Inside a robot's wrist a gear turns round the torch cable. We need the fixed tube between them: it keeps the gear's grease in and guards the cable.

Heights count downward from the roof of the gear's chamber.

- The housing above the roof has a 42 mm bore, 8.5 mm long, whose lowest 2 mm are opened to 47 mm. The part is held here and put in from below.
- The gear's bore is 38 mm, from 1 to 15.3 mm down.
- A lip seal for a 37 mm shaft turns with the gear, from 15.3 to 19.3 mm down. It is pushed on from below, and swings up to 210 degrees either way at 610 degrees a second.
- Below the seal is a 44 mm bore.
- The cable is 22 mm across. It enters from above at a changing angle and twists.
- The wrist should stay light. Yearly need: 300.

Three diameters are given: 42 mm in the housing, 37 mm under the seal, and room for a moving 22 mm cable. I turn the bush from 6061 tube to keep it light. Bare aluminium can wear under a lip, so the life of this seat is to be tested.

The bore is 33 mm, which leaves 5.5 mm round the cable and a 2 mm wall under the seal. At the top it flares to 39 mm over 6 mm, because the cable leans on that edge. A plain cone would begin and end in sharp corners, which would chafe a cable that leans and twists there. So the corner at 39 mm is rounded to a 1 mm radius, which opens the mouth to 40.2 mm, and the one at 33 mm to 6 mm.

A flange 46 mm across and 2 mm thick fills the housing's recess and ends flush with the roof, clear of the gear. Above it, a 41.97 mm spigot centres the bush and gives the adhesive its area. The tube reaches 23.5 mm below the roof, past the seal, and its last 4 mm taper to 35 mm to lead the lip on. It runs 0.5 mm clear of the gear's bore.

The part in FreeCAD (millimetres):

```python
"""Cable bush. Guards the torch cable; the gear's lip seal runs on it. Here z counts upward, and the roof of the gear's chamber lies at z = -58.5."""

import math
import FreeCAD as App
import Part
from FreeCAD import Vector

FIT = 0.03
LEAD = 0.5  # lead-in of seats and spigots
HEAD_Z = (-88, -50)
J6_INNER_SEAL = (37, 44, 4)
CHAMBER_Z = -58.5  # the roof of the gear's chamber
BUSH_D = 42
BUSH_BORE = 33
BUSH_FLANGE = 46
BUSH_Z = (-82, CHAMBER_Z, CHAMBER_Z + 2)


def outline(points):
    """A face through corners (u, v) or (u, v, radius)."""
    corners = [Vector(p[0], 0, p[1]) for p in points]
    edges = []
    last = corners[0]
    for i in range(1, len(points)):
        corner = corners[i]
        if len(points[i]) > 2:
            radius = points[i][2]
            back = (corners[i - 1] - corner).normalize()
            ahead = (corners[(i + 1) % len(corners)] - corner).normalize()
            half = back.getAngle(ahead) / 2
            start = corner + back * (radius / math.tan(half))
            middle = corner + (back + ahead).normalize() * (radius / math.sin(half) - radius)
            end = corner + ahead * (radius / math.tan(half))
            edges.append(Part.LineSegment(last, start).toShape())
            edges.append(Part.Arc(start, middle, end).toShape())
            last = end
        else:
            edges.append(Part.LineSegment(last, corner).toShape())
            last = corner
    edges.append(Part.LineSegment(last, corners[0]).toShape())
    return Part.Face(Part.Wire(edges))


CABLE_BUSH = [(BUSH_BORE / 2, BUSH_Z[0]), (J6_INNER_SEAL[0] / 2 - 1, BUSH_Z[0]), (J6_INNER_SEAL[0] / 2, BUSH_Z[0] + 4), (J6_INNER_SEAL[0] / 2, BUSH_Z[1]),
    (BUSH_FLANGE / 2, BUSH_Z[1]), (BUSH_FLANGE / 2, BUSH_Z[2]), ((BUSH_D - FIT) / 2, BUSH_Z[2]), ((BUSH_D - FIT) / 2, HEAD_Z[1] - LEAD),
    (BUSH_D / 2 - LEAD, HEAD_Z[1]), (BUSH_BORE / 2 + 3, HEAD_Z[1], 1), (BUSH_BORE / 2, HEAD_Z[1] - 6, 6)]  # the cable leans on the rounded flare

result = outline(CABLE_BUSH).revolve(Vector(0, 0, 0), Vector(0, 0, 1), 360)
Part.show(result)
```
